Each drive wheel of an indoor robot slides up and down on a pair of upright rods. Design the rod.

- It stands between two aluminium end blocks whose facing surfaces are 144 mm apart. Each block has a round seat 12.04 mm wide and 6 mm deep, with a 6.6 mm hole through the seat's floor.
- Metal behind the seats: 7 mm at the top, 10 mm at the bottom.
- Two bronze bushes with a 12.05 mm bore run on it, ±10 mm, whenever the floor is uneven.
- With the wheel at peak torque and half the robot's weight on it, one bush presses sideways with up to 180 N.
- The rod also ties the two blocks together. The wheel unit must come apart for service.
- Dust, no lubrication by the user. 1,200 a year.

Bronze bushes want a hard, smooth, round surface, and ground hardened shafting is sold that way. I buy it at 12 mm, so the only work is on the ends: saw, face, chamfer 0.5 mm and tap on the lathe.

The length is 144 + 2 × 6 = 156 mm, so the rod bottoms in both seats and sets the blocks' distance.

Each end has an M6 thread 15 mm deep. An M6 × 20 screw reaches 13 mm in at the top and 10 mm at the bottom, and the thread leaves a 3 mm wall. The drilling stops 19 mm in, so the middle stays solid.

Bending is no issue. Even with 180 N at mid-span, 180 × 144/4 = 6.5 N m on a 12 mm section gives 38 MPa, and the rod bows about 0.05 mm, much the same as the bush's play.

The model, in build123d:

```python
"""Guide rod."""

from build123d import *

PAN_FLOOR_Z = 41
WHEEL_D = 140
AXLE_Z = WHEEL_D / 2
ROD_D = 12
ROD_SEAT = 6
ROD_THREAD = 15
BLOCK_H = 13
CARRIER_H = 74
CLAMP_GAP = 2
BUSH_FLANGE = 3
SPRING_FITTED = 50
CARRIER_Z = AXLE_Z + CLAMP_GAP / 2
SPRING_Z = CARRIER_Z + CARRIER_H + BUSH_FLANGE
TOP_BLOCK_Z = SPRING_Z + SPRING_FITTED
ROD_Z = PAN_FLOOR_Z + BLOCK_H - ROD_SEAT
ROD_L = TOP_BLOCK_Z + ROD_SEAT - ROD_Z
LOW = (Align.CENTER, Align.CENTER, Align.MIN)

with BuildPart() as rod:
    Cylinder(ROD_D / 2, ROD_L, align=LOW)
    chamfer(rod.edges().filter_by(GeomType.CIRCLE), 0.5)
    with Locations((0, 0, 0), (0, 0, ROD_L)):
        Hole(6 / 2, ROD_THREAD)
        Hole(5 / 2, ROD_THREAD + 4)

result = rod.part
```
